This shield closes the front of a servo motor, carries its front bearing and bolts it to the machine; all stations run rearward from the mounting face, and 20,000 are needed a year. The machine has a 110 mm bore for a pilot 5 mm high, and M8 screws on a 145 mm circle at 45°, put in from behind; the housing starts at 14 mm with a 122 H7 bore and takes four M5 cap screws on a 137 mm circle, each 14° clockwise of an M8 from the front. A 25 x 62 x 17 bearing sits from 5.5 mm back and brings 1170 N across and up to 390 N along the shaft at about 100 °C, a 25 x 42 x 7 lip seal ends at 2.5 mm against coolant splash, the coil ends start at 21.5 mm and leave 73.8 mm clear inside, and the rotor starts at 30 mm.

The shape is a flange, a hub and thin webs between them, which suits die casting in A380 at this volume. Only the pilot, faces, spigot, bores and holes are machined.

The hub runs back to 28.5 mm, inside the coil ends and 1.5 mm short of the rotor, so the bearing costs little length. The web is 4 mm thick, with four ribs in front and eight behind that tie the hub to the rim.

The bearing seat is 62 H7. When warm it opens about 0.05 mm, so the outer ring is bonded. A 66 mm groove with a slanted flank takes a bevelled circlip that wedges the ring against its shoulder.

The M5 heads are sunk 7 mm: head and spring washer need 6.6, and the mounting face must stay flat. The flange's corners are cored out from behind around 14 mm seats for the M8 heads. A groove of 118.8 mm root in the spigot squeezes a 2 mm O-ring by 20%.

The model, in build123d:

```python
"""Front shield."""

import math
from build123d import *

FRAME = 131
FLANGE_T = 14
FLANGE_R, FLANGE_EDGE = 11, 0.4
PILOT_D, PILOT_H, PILOT_EDGE = 109.98, 5, 1
MOUNT_CIRCLE, MOUNT_HOLE = 145, 9
BOLT_SEAT_D, CORNER_T = 14, 8  # the flange's corners are cored out behind
RECESS_D, RECESS_DEPTH = 99, 3.5
BOSS_D = 64
FACE_RIB_W, FACE_RIB_H, FACE_RIB_BLEND = 5, 2.7, 0.6
TIE_CIRCLE, TIE_ANGLE = 137, 59  # the frame screws
TIE_HOLE, TIE_BORE, TIE_SINK = 5.5, 10.5, 7
STOCK = 0.6  # on faces that are machined
DRAFT_OUT, DRAFT_IN = 1.5, 2.5
WEB = 4
RIB_W = 3.5
LEAD_IN = 0.5
ARM_W = 84  # width of the housing's arms: its section is a cross
SPIGOT_D, SPIGOT_L, SPIGOT_WALL, SPIGOT_PLAY = 122, 6, 4, 0.04
ORING_ROOT, ORING_SLOT = 118.8, 2.65
FRONT_BEARING, FRONT_BEARING_AT = (25, 62, 17, 36.6), 5.5
HUB_WALL = 4.5
FRONT_HUB_END = 28.5
POCKET_PLAY = 0.02  # bearing pockets H7
BORE_CLIP_T = 2
BORE_CLIP_BEVEL = 15
BORE_CLIP_GROOVE, BORE_CLIP_RELIEF = 66, 0.3  # the groove begins so far before the bearing's rear face
SEAL_D = 42
SEAL_AT = 2.5
SEAL_STOP_D, SLEEVE_D, BEARING_STOP_D = 38, 49, 56.5
UP = (Align.CENTER, Align.CENTER, Align.MIN)


def tan(degrees):
    return math.tan(math.radians(degrees))


def turned(point, degrees):
    """A point (x, y, ...) turned about the origin."""
    c, s = math.cos(math.radians(degrees)), math.sin(math.radians(degrees))
    return (point[0] * c - point[1] * s, point[0] * s + point[1] * c, *point[2:])


def around(circle, count, start=0):
    return [turned((circle / 2, 0), start + 360 * k / count) for k in range(count)]


def corner_arcs(corners):
    """For each corner (x, y) or (x, y, radius) of a closed outline: the corner, or the start, middle and end of its rounding."""
    for before, corner, after in zip(corners[-1:] + corners[:-1], corners, corners[1:] + corners[:1]):
        tip = Vector(corner[:2])
        if len(corner) == 2:
            yield [tip]
            continue
        a, b = (Vector(before[:2]) - tip).normalized(), (Vector(after[:2]) - tip).normalized()
        half, radius = math.acos(a.dot(b)) / 2, corner[2]
        yield [tip + a * radius / math.tan(half), tip + (a + b).normalized() * radius * (1 / math.sin(half) - 1), tip + b * radius / math.tan(half)]


def outline(corners, plane=Plane.XY):
    """A face through corners (x, y), or (x, y, radius) where a corner is rounded."""
    arcs = list(corner_arcs(corners))
    edges = [Edge.make_three_point_arc(*arc) for arc in arcs if len(arc) == 3]
    edges += [Edge.make_line(a[-1], b[0]) for a, b in zip(arcs, arcs[1:] + arcs[:1])]
    with BuildSketch(plane) as face:
        add(Face(Wire(edges)))
    return face.sketch


def section(corners):
    """Half a section through the axis, from corners (radius, z)."""
    return outline(corners, Plane.XZ)


TIES = around(TIE_CIRCLE, 4, TIE_ANGLE)
MOUNTS = around(MOUNT_CIRCLE, 4, 45)


def spigot_cut(face, way, hub):
    """What the lathe takes off a shield's joint face at z = face; the spigot points along way."""
    r, land = (SPIGOT_D - SPIGOT_PLAY) / 2, (SPIGOT_L - ORING_SLOT) / 2
    path = [(FRAME, 0), (r, 0), (r, land), (ORING_ROOT / 2, land), (ORING_ROOT / 2, land + ORING_SLOT), (r, land + ORING_SLOT),
            (r, SPIGOT_L - LEAD_IN), (r - LEAD_IN, SPIGOT_L), (hub, SPIGOT_L), (hub, SPIGOT_L + 2), (FRAME, SPIGOT_L + 2)]
    return section([(x, face + way * z) for x, z in path])


def arm_pockets():
    """Pockets that core a shield out beside its spigot, under the arms of the housing; the short ones end at a frame screw."""
    wall, ring, start, pockets = FRAME / 2 - 2.5, SPIGOT_D / 2 + 1.2, 13, []
    for way, end in ((1, ARM_W / 2 - 3.5), (-1, ARM_W / 2 - 13.5)):
        stations = [end + (start - end) * k / 3 for k in range(4)]
        inner = [(math.sqrt(ring**2 - y**2), way * y, r) for y, r in zip(stations, (1.2, ring / 2, ring / 2, 0.9))]
        corners = [(wall, way * start, 0.9), (wall, way * end, 1.5), *inner][::way]
        pockets += [outline([turned(corner, 90 * k) for corner in corners]) for k in range(4)]
    return pockets


def corner_pockets():
    """Pockets in the rear of the flange's corners, each round the seat of a mounting bolt."""
    near, far = ARM_W / 2 - 0.8, FRAME / 2 - 3.5
    with BuildSketch() as pockets:
        with GridLocations(near + far, near + far, 2, 2):
            RectangleRounded(far - near, far - near, FLANGE_R - 2.5)
    return pockets.faces()


def barrel_pockets():
    """Slots that core the flange out between spigot and mounting hole, under the housing's barrel."""
    with BuildSketch() as slots:
        with PolarLocations(SPIGOT_D / 2 + 2.5, 4, 47):
            SlotOverall(14, 3.2, rotation=90)
    return slots.faces()


def face_rib(floor):
    """A rib of the pilot's recess along +X, with rounded crest and roots."""
    half, lean = FACE_RIB_W / 2, FACE_RIB_H * tan(10) / 2
    side = [(half + 2, floor + 1), (half + 2, floor + 0.1), (half + lean, floor + 0.1, 1), (half - lean, floor - FACE_RIB_H, 0.8)]
    with BuildPart() as rib:
        extrude(outline(side + [(-y, *rest) for y, *rest in side[::-1]], Plane.YZ), amount=(RECESS_D - BOSS_D) / 2 + 3, dir=(1, 0, 0))
    return rib.part


def front_shield_casting():
    parting, floor = FLANGE_T + STOCK, RECESS_DEPTH - PILOT_H
    rim, seat, ring_end = SPIGOT_D / 2 - SPIGOT_WALL, FRONT_BEARING[1] / 2, FLANGE_T + SPIGOT_L + STOCK
    rib = face_rib(floor)
    with BuildPart() as casting:
        with BuildSketch(Plane.XY.offset(parting)):
            RectangleRounded(FRAME, FRAME, FLANGE_R)
        extrude(amount=-parting - STOCK, taper=DRAFT_OUT)
        chamfer(casting.faces().sort_by(Axis.Z)[0].edges(), STOCK + FLANGE_EDGE)
        Cylinder(rim + 2, 4 * FLANGE_T, mode=Mode.SUBTRACT)
        revolve(section([
            (SEAL_D / 2 - 0.4, -PILOT_H), (BOSS_D / 2, -PILOT_H, 0.6), (BOSS_D / 2 + 0.4, floor, 1),  # boss
            (RECESS_D / 2 - 0.4, floor, 1), (RECESS_D / 2, -PILOT_H, 0.6),  # recess
            (PILOT_D / 2 + 0.4, -PILOT_H), (PILOT_D / 2 + 0.7, -STOCK), (SPIGOT_D / 2 + 0.7, -STOCK),  # pilot
            (SPIGOT_D / 2 + 0.7, parting), (SPIGOT_D / 2 + 0.4, ring_end), (rim, ring_end), (rim - 0.7, floor + WEB, 2),  # spigot
            (seat + HUB_WALL + 1, floor + WEB, 2), (seat + HUB_WALL, FRONT_HUB_END, 1), (seat - 0.25, FRONT_HUB_END),  # hub
            (seat - 1, FRONT_BEARING_AT + STOCK, 0.8), (BEARING_STOP_D / 2, FRONT_BEARING_AT + STOCK),
            (BEARING_STOP_D / 2 - 0.4, WEB - PILOT_H, 1), (SLEEVE_D / 2 + 0.3, WEB - PILOT_H, 1), (SLEEVE_D / 2, FRONT_BEARING_AT - 1, 0.8),  # hollow of the boss
            (SEAL_STOP_D / 2 - 0.6, FRONT_BEARING_AT - 1), (SEAL_STOP_D / 2 - 0.8, SEAL_AT - STOCK), (SEAL_D / 2 - 0.8, SEAL_AT - STOCK, 0.8)]), axis=Axis.Z)
        with PolarLocations(BOSS_D / 2 - 1, 4, 45):  # four ribs point at the mounting holes
            add(rib)
        fillet([edge for edge in casting.edges(Select.NEW) if edge.center().Z < floor - 0.01], FACE_RIB_BLEND)  # into boss and rim
        with BuildSketch(Plane.XY.offset(floor + WEB)):  # ribs from hub to spigot
            with PolarLocations((seat + rim) / 2 + 2, 8):
                Rectangle(rim - seat, RIB_W)
        extrude(amount=FLANGE_T - WEB, taper=DRAFT_IN)
        for pocket in arm_pockets() + barrel_pockets():
            extrude(Plane.XY.offset(parting) * pocket, amount=WEB + STOCK - parting, taper=DRAFT_IN, mode=Mode.SUBTRACT)
        for pocket in corner_pockets():
            extrude(Plane.XY.offset(parting) * pocket, amount=CORNER_T - parting, taper=DRAFT_IN, mode=Mode.SUBTRACT)
        with BuildSketch(Plane.XY.offset(parting)):
            with Locations(*MOUNTS):
                Circle(BOLT_SEAT_D / 2)
        extrude(amount=CORNER_T - parting, taper=-DRAFT_IN)
        with BuildSketch(Plane.XY.offset(parting)):
            with Locations(*TIES):
                Circle(TIE_HOLE / 2 - 0.25)
        extrude(amount=TIE_SINK - 1 - parting, taper=DRAFT_IN, mode=Mode.SUBTRACT)
        with BuildSketch(Plane.XY.offset(-STOCK)):  # cored for the drills
            with Locations(*MOUNTS):
                Circle(MOUNT_HOLE / 2 - 0.3)
        extrude(amount=parting + STOCK, taper=DRAFT_IN, mode=Mode.SUBTRACT)
        with BuildSketch(Plane.XY.offset(-STOCK)):
            with Locations(*TIES):
                Circle(TIE_BORE / 2 - 0.4)
        extrude(amount=TIE_SINK, taper=2 * DRAFT_IN, mode=Mode.SUBTRACT)
    return casting.part


def front_bore():
    """The front shield's bores, from the rear: bearing seat H7, its shoulder, and the seal's stop."""
    seat = (FRONT_BEARING[1] + POCKET_PLAY) / 2
    return [(seat + LEAD_IN, FRONT_HUB_END), (seat, FRONT_HUB_END - LEAD_IN), (seat, FRONT_BEARING_AT),
            (SEAL_STOP_D / 2, FRONT_BEARING_AT), (SEAL_STOP_D / 2, SEAL_AT)]


def clip_flank(radius):
    """How far the bevel of the bore circlip, and of its groove, lies behind the front bearing at that radius."""
    return BORE_CLIP_T - (radius - FRONT_BEARING[1] / 2) * tan(BORE_CLIP_BEVEL)


FRONT_SHOULDER_AT = FRONT_BEARING_AT + FRONT_BEARING[2]

mouth, root = FRONT_BEARING[1] / 2 - 1, BORE_CLIP_GROOVE / 2
with BuildPart() as shield:
    add(front_shield_casting())
    revolve(section([(FRAME, 0), (PILOT_D / 2, 0), (PILOT_D / 2, PILOT_EDGE - PILOT_H), (PILOT_D / 2 - PILOT_EDGE - 1, -PILOT_H - 1),
                     (FRAME, -PILOT_H - 1)]), axis=Axis.Z, mode=Mode.SUBTRACT)  # flange face and pilot
    revolve(spigot_cut(FLANGE_T, 1, PILOT_D / 2), axis=Axis.Z, mode=Mode.SUBTRACT)
    revolve(section([(0, FRONT_HUB_END), *front_bore(), (SEAL_D / 2, SEAL_AT), (SEAL_D / 2, 0.7 - PILOT_H), (SEAL_D / 2 + 0.7, -PILOT_H),
                     (0, -PILOT_H)]), axis=Axis.Z, mode=Mode.SUBTRACT)
    clip_groove = [(mouth, -BORE_CLIP_RELIEF), (root, -BORE_CLIP_RELIEF), (root, clip_flank(root)), (mouth, clip_flank(mouth))]
    revolve(section([(r, FRONT_SHOULDER_AT + z) for r, z in clip_groove]), axis=Axis.Z, mode=Mode.SUBTRACT)
    with Locations(*MOUNTS):
        Cylinder(MOUNT_HOLE / 2, FLANGE_T, align=UP, mode=Mode.SUBTRACT)
        Cone(MOUNT_HOLE / 2 + LEAD_IN, MOUNT_HOLE / 2, LEAD_IN, align=UP, mode=Mode.SUBTRACT)
    with Locations(*TIES):
        Cylinder(TIE_HOLE / 2, FLANGE_T, align=UP, mode=Mode.SUBTRACT)
        Cylinder(TIE_BORE / 2, TIE_SINK, align=UP, mode=Mode.SUBTRACT)

result = shield.part
```
